A narrow belt sander keeps its belt tight by pushing the front wheel outward. Design the sliding member that carries the wheel's fork.

Measure from the front face of the holder, rearward positive. Two PTFE-lined bushes with 10 mm bore sit at 0 to 12 and 54 to 66 mm. The fork's socket, 10.05 mm in diameter and 16 deep, has its bottom at -21 mm, and a set screw locks it there. The wheel's axle is at -39. A coil spring, 9.5 mm outside, pushes with 100 N at +66. A 5 mm dowel has to be pressed across at +42; it runs in a slot in the holder, stops rolling and limits the slide to ±3.5 mm.

Sanding puts 98 N sideways on the wheel, square to that dowel. Grit and damp air reach the front end. The slide must move freely, or the belt goes slack. Volume: 1,200 a year.

Free sliding decides this one. The side load gives 180 N on the front bush and 82 on the rear, and at a friction of 0.12 that makes 31 N against the spring's 100, provided the surface is smooth. Ground bar comes smooth, so nothing needs turning but the ends. It must be ordered to f7, 9.972 to 9.987 mm: once pressed in, a bush can close to 9.990, and common h6 bar, which may measure 10.000, would bind in it. I take 303 stainless: it won't rust into the lining, and it drills cleanly.

The bar stays solid at 10 mm. Over the front bush's middle it bends with 98 x 45 = 4,410 N mm, which is 4,410 / 98 = 45 MPa.

It is 87 mm long, from the socket's bottom to the rear end of the second bush, where its flat end meets the spring. Chamfers of 0.5 mm let it enter the bushes without scraping the PTFE.

The cross hole is reamed to 5 mm right through for the dowel's press. It runs along the neutral axis of the sanding load, between the bushes, where the bending is only a third as large.

The part in build123d (millimetres):

```python
"""Contact arm. It lies along X, rearward positive, with the holder's front face at X = -117; the dowel's hole runs along Z."""

import math
from typing import NamedTuple
from build123d import *

LEAD = 0.5
CUT = Mode.SUBTRACT


def on_x(x=0, y=0, z=0, way=1):
    return Plane((x, y, z), (0, 1, 0), (way, 0, 0))


def on_z(z=0, x=0, y=0, way=1):
    return Plane((x, y, z), (1, 0, 0), (0, 0, way))


def bends(points):
    """Each corner (u, v) or (u, v, radius) of an outline as its start, middle, end and centre."""
    out = []
    for before, corner, after in zip(points[-1:] + points[:-1], points, points[1:] + points[:1]):
        at, radius = Vector(*corner[:2]), sum(corner[2:])
        a, b = (Vector(*before[:2]) - at).normalized(), (Vector(*after[:2]) - at).normalized()
        if not radius:
            out.append((at, at, at, None))
            continue
        half, way = math.radians(a.get_angle(b)) / 2, (a + b).normalized()
        centre = at + way * (radius / math.sin(half))
        out.append((at + a * (radius / math.tan(half)), centre - way * radius, at + b * (radius / math.tan(half)), centre))
    return out


def sketch(points, plane=Plane.XY):
    """A closed outline of lines and corner radii."""
    turns, edges = bends(points), []
    for (start, middle, end, centre), following in zip(turns, turns[1:] + turns[:1]):
        if centre is not None:
            edges.append(Edge.make_three_point_arc(start, middle, end))
        if (following[0] - end).length > 1e-6:
            edges.append(Edge.make_line(end, following[0]))
    face = Face(Wire(edges))
    return plane * (face if face.normal_at().Z > 0 else -face)


def chamfered(steps):
    """A half section of corners (diameter, height) or (diameter, height, chamfer), with the chamfers worked in."""
    out = []
    for before, corner, after in zip(steps[-1:] + steps[:-1], steps, steps[1:] + steps[:1]):
        for other in (before, after) if corner[2:] else (corner,):
            share = corner[2] / math.hypot((other[0] - corner[0]) / 2, other[1] - corner[1]) if corner[2:] else 0
            out.append((corner[0] + (other[0] - corner[0]) * share, corner[1] + (other[1] - corner[1]) * share))
    return out


def turned(steps, plane=Plane.XY, mode=Mode.ADD, radii=False):
    """Revolves a half section about the plane's normal. A corner's third number is a chamfer, or with radii a radius."""
    points = [(d / 2, *rest) for d, *rest in (steps if radii else chamfered(steps))]
    revolve(sketch(points, Plane(plane.origin, plane.x_dir, -plane.y_dir)), Axis(plane.origin, plane.z_dir), mode=mode)


def ring(outside, inside, start, end, chamfer=0):
    edge = (chamfer,) if chamfer else ()
    return [(inside, start), (outside, start, *edge), (outside, end, *edge), (inside, end)]


class Holes(NamedTuple):
    """Plain holes that go down from a plane."""
    plane: Plane
    spots: list
    d: float
    depth: float
    through: bool = False
    point: float = 140


def pattern(steps, plane, spots, mode=CUT):
    """One revolved feature at each spot of a plane."""
    with BuildPart(mode=Mode.PRIVATE) as feature:
        turned(steps)
    add([plane.location * Pos(u, v) * feature.part for u, v in spots], mode=mode)


def point_of(d, angle=140):
    return d / 2 / math.tan(math.radians(angle / 2))


def drill(*sets):
    for h in sets:
        pattern([(0, 0), (h.d, 0), (h.d, -h.depth), (0, -h.depth - (0 if h.through else point_of(h.d, h.point)))], h.plane, h.spots)


NOSE_WHEEL = -156
ARM_ROD = 10
ARM_TAIL = -51
ARM_PIN = Holes(on_z(ARM_ROD / 2), [(-75, 0)], 5, ARM_ROD, True)
FORK_END = NOSE_WHEEL + 34
FORK_SEAT = Holes(on_x(FORK_END), [(0, 0)], 10.05, 16)
CONTACT_ARM = ring(ARM_ROD, 0, FORK_END - FORK_SEAT.depth, ARM_TAIL, LEAD)

with BuildPart() as arm:
    turned(CONTACT_ARM, on_x())
    drill(ARM_PIN)

result = arm.part
```
